- The fixed ring gear of a small planetary gearhead, and its outer case.
- Datum: motor-side end and shaft axis; distances run toward the output. Angles run counterclockwise from the right, seen from the output.
- Three planets, 9 off the axis: 48 teeth, module 0.3, 20°, profile shift -0.4, tips 14.76, thinned by 0.015. Their teeth lie from 11.4 to 17.4. They enter from the motor side in a 30 mm cage.
- At 0: a cover with a 38.59 spigot, 6.5 long, and four M2.5 screws on a 30.4 square, 3.7 in.
- At 42: a flange with a 33.99 boss, 8.8 long, and four M2.5 screws on a 19.5 radius at 24° and every 90°, 4.7 in.
- The customer's M3 screws on a 31 square may stick 8 past the flange into this part.
- Four M3 screws hold the cover to the motor, on a 31 square, the tops of their heads 22.3 short of 0. A 2.5 ball-end key reaches them from the output side over this part's corners, 12° off their axes.
- Frame: 42 square.
- Jam: 5.67 N m on the ring; greased.
- 600 yearly.

A centre distance of 9 with 48-tooth planets asks for 108 ring teeth. I cut them straight into the case, since a separate ring would add a fit and its run-out. A jam puts 5.67 / 3 / 0.0162 = 117 N on each mesh, so the case is quenched and tempered 42CrMo4.

It is turned with both seats in one chucking, 38.6 and 34.0, then milled square. The teeth are broached right through. Their root is 32.91, so the broach clears the smaller seat by 0.5 a side.

The teeth run from 11.1 to 17.7, 0.3 beyond the planets at each end. Tips of 31.68 let the cage pass by 0.84 a side, and a cone leads the planets in. The teeth are thinned by 0.02, which with the planets gives 0.035 of backlash against binding.

Scallops 9 deep in the corners clear the customer's screws. The corners are turned to 48, 24 off the axis, for the key to the motor's screws: its underside passes 0 at 25.2, where square corners would reach 29.7. The walls are 1.7 at the flats and 0.9 beside the cover's screws.

The part in CadQuery (millimetres):

```python
"""Ring housing."""

import math
import cadquery as cq

WIDTH = 42
LEAD = 0.3                                      # lead-in chamfer
M2, M25, M3, M6 = 2, 2.5, 3, 6
PITCH = {M2: 0.4, M25: 0.45, M3: 0.5, M6: 1}
ADAPTER_L = 31
CASE_SQUARE = 30.4
HOUSING_L, HOUSING_CORNER_D, SCALLOP_R, SCALLOP_AT, SCALLOP_L = 42, 48, 5, 23.2, 9
X_HOUSING = -ADAPTER_L
MODULE = 0.3
RING_TEETH = 108
SHIFT = 0.4
FACE = 6
PRESSURE = 20
RING_BACKLASH = 0.02
OVERLAP = 0.3
RING_TIP_D = MODULE * (RING_TEETH - 1.6 - 2 * SHIFT)        # short tips, which keep clear of the planets' root fillets
RING_ROOT_D = MODULE * (RING_TEETH + 2.5 - 2 * SHIFT)       # under FLANGE_BORE, so that the broach is pulled right through the housing
CASE_BORE = 38.6
FLANGE_BORE = 34
CASE_RELIEF_END = 31
CASE_TAP = 4.5
CASE_DRILL = 6
FLANGE_SCREW_R = 19.5
FLANGE_SCREW_ANGLE = 24
FLANGE_TAP = 5.5
FLANGE_DRILL = 7
CAGE_REAR_T = 3
PLANET_L = 8
THRUST_T = 0.5
THRUST_SUNK = 0.25
END_PLAY = 0.3
WINDOW_L = PLANET_L + 2 * (THRUST_T - THRUST_SUNK) + END_PLAY
CARRIER_BEARING = (12, 15.8, 24, 6)             # 6901, behind the planets
BEARING_FLOAT = 0.5
X_CARRIER_BEARING = X_HOUSING - BEARING_FLOAT
X_CAGE = X_CARRIER_BEARING - CARRIER_BEARING[3] - BEARING_FLOAT
X_PLANET = X_CAGE - CAGE_REAR_T - (WINDOW_L - PLANET_L) / 2
X_TEETH = X_PLANET - (PLANET_L - FACE) / 2 + OVERLAP
RING_FROM = X_HOUSING - X_TEETH
TEETH_L = FACE + 2 * OVERLAP


def polar(r, angle):
    return r * math.cos(math.radians(angle)), r * math.sin(math.radians(angle))


def square(side):
    return [(a * side / 2, b * side / 2) for a, b in ((1, 1), (-1, 1), (-1, -1), (1, -1))]


CASE_SCREWS = square(CASE_SQUARE)
FLANGE_SCREWS = [polar(FLANGE_SCREW_R, FLANGE_SCREW_ANGLE + 90 * k) for k in range(4)]


def turned(points):
    """A round piece, from the (diameter, z) corners of its half section."""
    return (
        cq.Workplane("XZ")
        .polyline([(d / 2, z) for d, z in points])
        .close()
        .revolve(360, (0, 0, 0), (0, 1, 0))
    )


def tooth_outline(teeth, shift, backlash, root_d, tip_d, turn=0):
    """Involute teeth; the first is centred on the angle turn."""
    pitch_r, alpha = MODULE * teeth / 2, math.radians(PRESSURE)
    base_r, thick = pitch_r * math.cos(alpha), MODULE * (math.pi / 2 + 2 * shift * math.tan(alpha)) - backlash

    def half(r):
        roll = math.acos(base_r / r)
        return math.degrees(thick / (2 * pitch_r) + math.tan(alpha) - alpha - math.tan(roll) + roll)

    def point(r, angle):
        return cq.Vector(*polar(r, angle))

    root_r, tip_r, step = root_d / 2, tip_d / 2, 360 / teeth
    flank = [root_r + (tip_r - root_r) * (k / 6) ** 2 for k in range(7)]        # closer toward the foot, where the involute bends most
    tooth = [
        cq.Edge.makeSpline([point(r, -half(r)) for r in flank]),
        cq.Edge.makeThreePointArc(*[point(tip_r, side * half(tip_r)) for side in (-1, 0, 1)]),
        cq.Edge.makeSpline([point(r, half(r)) for r in reversed(flank)]),
        cq.Edge.makeThreePointArc(point(root_r, half(root_r)), point(root_r, step / 2), point(root_r, step - half(root_r))),
    ]
    return cq.Wire.assembleEdges(
        [edge.rotate(cq.Vector(0, 0, 0), cq.Vector(0, 0, 1), turn + step * k) for k in range(teeth) for edge in tooth]
    )


def blind_hole(d, tap, drill):
    """A tapped hole from z = 0 upward, with the rest of its tap drill and the point."""
    core = d - PITCH[d]
    return turned([(0, 0), (d, 0), (d, tap), (core, tap), (core, drill), (0, drill + 0.3 * core)])


def ring_outline():
    """The gaps of the ring gear, as the broach has them."""
    return tooth_outline(RING_TEETH, -SHIFT, -RING_BACKLASH, RING_TIP_D, RING_ROOT_D, 180 / RING_TEETH)


def housing_bore_profile():
    """From the motor's end: the cover's seat, the teeth behind their lead-in, room for grease, and the flange's seat. Only the teeth stand in the broach's way."""
    lead, end = (CASE_BORE - RING_TIP_D) / 2, RING_FROM + TEETH_L
    return [(CASE_BORE + 2 * LEAD, 0), (CASE_BORE, LEAD), (CASE_BORE, RING_FROM - lead), (RING_TIP_D, RING_FROM), (RING_TIP_D, end), (CASE_BORE, end),
            (CASE_BORE, CASE_RELIEF_END), (FLANGE_BORE, CASE_RELIEF_END), (FLANGE_BORE, HOUSING_L - LEAD), (FLANGE_BORE + 2 * LEAD, HOUSING_L)]


# the NEMA 17 square with its corners turned off
housing = (
    cq.Workplane("XY")
    .box(WIDTH, WIDTH, HOUSING_L, centered=(True, True, False))
    .intersect(cq.Workplane("XY").circle(HOUSING_CORNER_D / 2).extrude(HOUSING_L))
    .cut(turned([(0, 0), *housing_bore_profile(), (0, HOUSING_L)]))
)

# scallops clear the ends of the mounting screws
scallops = (
    cq.Workplane("XY", origin=(0, 0, HOUSING_L))
    .polarArray(SCALLOP_AT + SCALLOP_R, 45, 360, 4)
    .slot2D(4 * SCALLOP_R, 2 * SCALLOP_R)
    .extrude(-SCALLOP_L)
)
housing = housing.cut(scallops)

case_hole = blind_hole(M25, CASE_TAP, CASE_DRILL)
for u, v in CASE_SCREWS:
    housing = housing.cut(case_hole.translate((u, v, 0)))

flange_hole = blind_hole(M25, FLANGE_TAP, FLANGE_DRILL).rotate((0, 0, 0), (1, 0, 0), 180)
for u, v in FLANGE_SCREWS:
    housing = housing.cut(flange_hole.translate((u, v, HOUSING_L)))

broach = cq.Workplane("XY").add(ring_outline()).toPending().extrude(HOUSING_L)
housing = housing.cut(broach)

result = housing
```
